A flat three-core lead leaves a servo's case through a notch, and this part closes the notch and guards the lead's bend. The notch is 5.6 mm wide and 2.4 mm high, in a wall 0.9 mm thick, and a seam splits it at mid-height, so the part can be laid in before the case is shut. The cores are 1.35 mm across and lie side by side at 1.35 mm pitch, centred in the notch; the lead is threaded before it is soldered. Measured from the notch's centre, the case floor is 2.3 mm below on the inside. Outside, stay within 6 mm of the wall, as the case has to tilt through a bracket opening. The lead gets tugged and shaken. Expect oil mist, petrol vapour and 70 °C. Quantity: 100,000 a year.

Oil and petrol vapour point to NBR, pressed in a two-plate mould parted along the lead. A three-lobed pin forms the hole and is drawn first.

The neck is 6.0 × 2.8 mm, 0.4 mm larger than the notch each way, so the closing seam squeezes it tight. Each lobe of the hole is 1.2 mm for a 1.35 mm core, which grips the lead. Flanges of 7.8 × 3.8 mm, 1 mm thick, on both sides of the wall keep a tug from pulling the part through. The inner one clears the floor by 0.4 mm.

Outside, a nose tapers to 6.0 × 2.8 mm, so the rubber gets more flexible towards its end and spreads the lead's bend. It ends about 4 mm from the wall.

CAD program (CadQuery, mm):

```python
"""Grommet.

The lead leaves toward -x, and z is up. The origin is the middle of the case's underside; the notch's centre is at (-19.6, 0, 3.5).
"""

import math
import cadquery as cq

case_l = 40.5
draft_angle = 0.5
low_seam = 3.5
top_seam = 25.8
low_room = (38.0, 17.0)
deck_z = 20.7
lip_gap = 0.05
grommet_neck, grommet_flange, grommet_flange_t, grommet_nose, grommet_l = (6.0, 2.8), (7.8, 3.8), 1.0, (6.0, 2.8), 4.0
grommet_hole_d = 1.2
grommet_z = low_seam
core_d = 1.35
slope = math.tan(math.radians(draft_angle))
low_seam_in = (top_seam - low_seam) * slope  # draft brings the wall's outside in by this much, from the top seam down to the notch
low_room_out = (deck_z - low_seam) * slope  # and takes its inside out by this much, from the top of the hollow down to the notch
end_wall_x = (-case_l / 2 + low_seam_in, -low_room[0] / 2 - low_room_out)


def section(x):
    return cq.Workplane("YZ", origin=(x, 0, grommet_z))


def grommet_slot():
    slot = (
        cq.Sketch()
        .rect(2 * core_d, grommet_hole_d / 2)
        .rarray(core_d, 1, 3, 1)
        .circle(grommet_hole_d / 2)
        .reset()
        .clean()
    )
    return section(-case_l).placeSketch(slot).extrude(case_l)


outside, inside = end_wall_x[0] - lip_gap, end_wall_x[1] + lip_gap
flange = cq.Sketch().rect(*grommet_flange).vertices().fillet(1).reset()
nose = cq.Sketch().rect(*grommet_nose).vertices().fillet(1).reset()

part = (
    section(outside - grommet_flange_t)
    .placeSketch(flange, nose.moved(cq.Location((0, 0, grommet_flange_t - grommet_l))))
    .loft()
)
for x in (outside - grommet_flange_t, inside):
    part = part.union(section(x).placeSketch(flange).extrude(grommet_flange_t))
part = part.union(section(outside).rect(*grommet_neck).extrude(inside - outside))
part = part.cut(grommet_slot())

result = part
```
